Each drive wheel of our truck hangs on an arm that swings from 1.2 degrees down to 3.5 up. Datum: the axle's centre, and along the axle the wheel's middle.

- Bearing housing: 120 mm spigot on the axle's centre; its flange seats at 155 along the axle, on six M10 screws at radius 72.5.
- Pivot: a welded-in boss of 50 diameter, 180 inboard.
- Spring: 135 outboard, at 142.5 along the axle, pressing down on a welded seat of 70 diameter whose underside is 10 above the axle.
- Stop pin: 25 diameter, 135 outboard and 20 below, at 142.5 along; it must not creep out.

Room: bulkhead faces at 97 and 213 along the axle, a wall 230 inboard, a skin 195 outboard.

The wheel carries up to 9.5 kN, and the spring answers with 5.4. At the floor, 190 below the axle, the wheel also pushes up to 1.3 kN along the axle, either way. We build 48 a year.

Twist sizes this arm. The wheel's 9.5 kN at 142.5 mm and its side push of 1.3 kN at 190 mm make 1.6 kN m about the line to the pivot. I put a single plate in the plane of spring and stop pin. At its narrow part beside the boss, about 96 mm high, 25 mm of S355 sees 3.5 x 1.6 kN m / (96 x 25²) = 93 MPa in shear. At 15 mm it would see 240 MPa and yield.

Laser-cut, it leaves 32 mm of steel round the housing's bore, tapers to a 42 mm radius at the pivot, and ends in a nose 170 mm out, flat on top for the spring's seat. The M10 threads go straight into the 25 mm.

Boss and seat are welded on first. Then the arm is set up square to the boss's bore, and at that one setting the 120 mm bore is milled, the face under the housing's flange skimmed clean and the pin's hole reamed, so that weld distortion does not tilt the wheel. An M8 thread from the nose's end takes a set screw that holds the stop pin.

The part in CadQuery (millimetres):

```python
"""Swing arm. x points outboard and y up from the axle's centre; z = 0 is the plate's middle plane, 142.5 along the axle from the wheel's middle."""

import cadquery as cq

HOUSING_D = 120
HOUSING_CIRCLE = 72.5
ARM_T = 25
ARM_R = 92
ARM_NOSE = (170, -50, 10)
PIVOT_U = -180
PIVOT_D = 25
BOSS_D = 50
SPRING_U = 135
STOP_V = -20

nose, low, high = ARM_NOSE
arm = (
    cq.Workplane("XY")
    .polyline([(PIVOT_U, 40), (PIVOT_U, -40), (-26, -88), (20, -89), (nose, low), (nose, high), (90, high), (-26, 88)])
    .close()
    .extrude(ARM_T / 2, both=True)
    .pushPoints([(0, 0)])
    .circle(ARM_R)
    .extrude(ARM_T / 2, both=True)
    .pushPoints([(PIVOT_U, 0)])
    .circle(42)
    .extrude(ARM_T / 2, both=True)
)
arm = (
    arm.faces(">Z")
    .workplane(origin=(0, 0, 0))
    .pushPoints([(0, 0)])
    .hole(HOUSING_D)
    .pushPoints([(PIVOT_U, 0)])
    .hole(BOSS_D + 0.3)
    .polarArray(HOUSING_CIRCLE, 30, 360, 6)
    .hole(10)
    .pushPoints([(SPRING_U, STOP_V)])
    .hole(PIVOT_D)
)
stop_hole = cq.Workplane("YZ", origin=(nose, STOP_V, 0)).circle(8 / 2).extrude(-(nose - SPRING_U))

result = arm.cut(stop_hole)
```
